A servomotor drives a robot's wrist shaft through a toothed belt, one to one. You design the motor's pulley; 400 are needed each year.

All distances run forward from the motor's mounting face. The shaft is 24 mm in diameter and ends at 50 mm. Its shoulder ends at 3 mm, and an 8 mm key lies between 8 and 48 mm. The belt is HTD, 8 mm pitch, 20 mm wide, and runs from 51 to 71 mm. The driven pulley has 32 teeth, sits 160 mm to the side and guides the belt at its front edge.

The belt already hangs in place when the motor enters from behind through a 113 mm opening. Torque is 11 N m, 30 at peak, at up to 4,000 rpm, with constant reversing. The belt runs dry.

The belt starts where the shaft ends, so the teeth have to overhang. At peak the belt pulls 30 / 0.0407 = 737 N, 11 mm beyond the shaft's end. A long hub answers this: it is 50 mm in diameter, starts 4 mm from the motor's face and grips 46 mm of shaft.

The bore is 0.03 mm under size and goes on warm, so no pressing force reaches the motor's bearings. An M6 set screw presses on the key.

There are 32 teeth, 22 mm wide, 80.12 mm across. A single 86 mm flange stands on the motor's side. The front stays open, or the pulley couldn't slide into the hanging belt.

I turn it from 7075-T6, mill the tooth gaps, broach the keyway and anodise it. The light alloy keeps down the inertia that the motor must reverse.

The part in CadQuery (millimetres):

```python
"""A4 motor pulley. Z points forward; z = 0 is the rear end of the teeth, 50 mm in front of the motor's mounting face."""

import math
import cadquery as cq

TIGHT = 0.03
ARM_REAR = -195
MOTOR_SHAFT = 24
MOTOR_KEY = 8
BELT_PITCH = 8
PULLEY_WIDTH = 22
REAR_TEETH = 32
A4_TEETH_AT = -145
CHAMFER = 0.5


def polar(radius, angle, about=(0, 0)):
    return about[0] + radius * math.cos(math.radians(angle)), about[1] + radius * math.sin(math.radians(angle))


def tooth_gap(outside, depth):
    """The tooth gap on X: profile H8M of ISO 13050, for HTD 8M belts."""
    sunk, root, flare, tip = 0.975, 2.629, 7, 1.024
    centre, crown = (outside - sunk, 0), outside + 0.02 - tip
    beside = polar(root + tip, 90 + flare, centre)
    along = polar(1, flare)
    ahead = beside[0] * along[0] + beside[1] * along[1]
    flank = math.sqrt(ahead ** 2 + crown ** 2 - math.hypot(*beside) ** 2) - ahead

    # the +Y wall: its bottom, both ends of the straight flank, and the tip's round
    bottom = polar(root, 180, centre)
    foot = polar(root, 90 + flare, centre)
    head = polar(flank, flare, foot)
    tip_centre = polar(flank, flare, beside)
    tip_angle = math.degrees(math.atan2(tip_centre[1], tip_centre[0]))
    middle = polar(tip, (flare - 90 + tip_angle) / 2, tip_centre)
    end = polar(tip, tip_angle, tip_centre)

    def other(p):
        return p[0], -p[1]

    return (
        cq.Workplane("XY")
        .moveTo(outside + 2, -end[1])
        .lineTo(*other(end))
        .threePointArc(other(middle), other(head))
        .lineTo(*other(foot))
        .threePointArc(bottom, foot)
        .lineTo(*head)
        .threePointArc(middle, end)
        .lineTo(outside + 2, end[1])
        .close()
        .extrude(depth)
    )


def pulley_diameter(teeth):
    return round(teeth * BELT_PITCH / math.pi - 1.37, 2)


hub = ARM_REAR + 4 - A4_TEETH_AT  # the hub takes most of its motor's shaft
hub_radius = 50 / 2
flange_radius = 86 / 2
teeth_radius = pulley_diameter(REAR_TEETH) / 2
bore_radius = (MOTOR_SHAFT - TIGHT) / 2

# Corners (radius, z): up the outside, then down the bore
body = (
    cq.Workplane("XZ")
    .polyline([
        (hub_radius - CHAMFER, hub),
        (hub_radius, hub + CHAMFER),
        (hub_radius, -2),
        (flange_radius, -2),
        (flange_radius, 0),
        (teeth_radius, 0),
        (teeth_radius, PULLEY_WIDTH - CHAMFER),
        (teeth_radius - CHAMFER, PULLEY_WIDTH),
        (bore_radius + CHAMFER, PULLEY_WIDTH),
        (bore_radius, PULLEY_WIDTH - CHAMFER),
        (bore_radius, hub + CHAMFER),
        (bore_radius + CHAMFER, hub),
    ])
    .close()
    .revolve(360, (0, 0, 0), (0, 1, 0))
)

# Teeth
gap = tooth_gap(teeth_radius, PULLEY_WIDTH).val()
gaps = cq.Workplane("XY").newObject(
    [gap.rotate(cq.Vector(0, 0, 0), cq.Vector(0, 0, 1), 360 * k / REAR_TEETH) for k in range(REAR_TEETH)]
)
body = body.cut(gaps)

# Set screw, M6, into the keyway
set_screw = cq.Workplane("YZ", origin=(0, 0, -24)).circle(6 / 2).extrude(hub_radius + 0.5)
body = body.cut(set_screw)

# Keyway: DIN 6885
key_top = MOTOR_SHAFT / 2 + 3.3
keyway = cq.Workplane("XY", origin=(0, 0, hub)).box(
    key_top, MOTOR_KEY, PULLEY_WIDTH - hub, centered=(False, True, False)
)

result = body.cut(keyway)
```
